- Connects one end of four battery cells and brings their shared mid-voltage to a circuit board.
- Datum: middle of the row, on the line of the cell axes; up is toward the board.
- Cells: steel cans 18.4 across, side by side at a pitch of 18.6. Two show their plus end and two their minus end. A plus end is a cap 6.6 across that stands 1.2 out of the can; the can itself is minus.
- Board: 1.6 thick, its top face 16.1 up, with a plated slot 4 x 1 at the middle of the row. Across, the slot runs from the plane of the cells' ends to 1 outward.
- An insulating holder leaves a channel 8 high along the row and 8 wide up to the board.
- Current: 4 A at most between the two inner cells, half of that in the outer gaps.
- The cells must not be heated through when it is attached.
- Yearly need: 2.

Spot welding heats a cell for only milliseconds, and thin steel welds well to steel cans. So this is a 0.3 strip of nickel-plated DC01; the plating also takes solder. Copper would carry more current but is hard to spot weld, and here it isn't needed. Between two cells the strip has 18.6 x 0.13 / (7 x 0.3) = 1.2 mΩ, and at 4 A that is 18 mW.

It is 7 high in the 8 channel and 63.8 long, which is 4 past the outer cells' axes, so each cell gets a full welding patch. At a plus end it is welded to the cap alone. It crosses the can's rim there with a gap of only 1.2, and a touch would short the cell, so an insulating ring 0.2 thick must be stuck round each plus cap before welding. The corners are rounded to 1.

A tab 3 wide rises from the middle to 17.1. In the slot it lies against the inner wall, with 0.7 free outside it, and it stands 1 above the board for soldering. Strip and tab are one flat piece, laser cut, with no joint between them.

CAD program (CadQuery, mm):

```python
"""Middle strap, drawn lying flat: x runs along the row, y up toward the board, and z through the strip."""

import cadquery as cq

BOARD_T = 1.6
FIRST_SPACER_L = 6
TRAY_H = 22
BATTERY_PITCH = 18.6
BATTERY_Z = 13.5
STRAP_T = 0.3
STRAP_W = 7
STRAP_OVER = 4
STRAP_TAB = 3
STRAP_UP = TRAY_H + FIRST_SPACER_L + BOARD_T + 1 - BATTERY_Z
cells = 4

tab = cq.Workplane("XY").box(STRAP_TAB, STRAP_UP, STRAP_T, centered=(True, False, False))

piece = (
    cq.Workplane("XY")
    .box((cells - 1) * BATTERY_PITCH + 2 * STRAP_OVER, STRAP_W, STRAP_T, centered=(True, True, False))
    .edges("|Z")
    .fillet(1)
    .union(tab)
)

result = piece
```
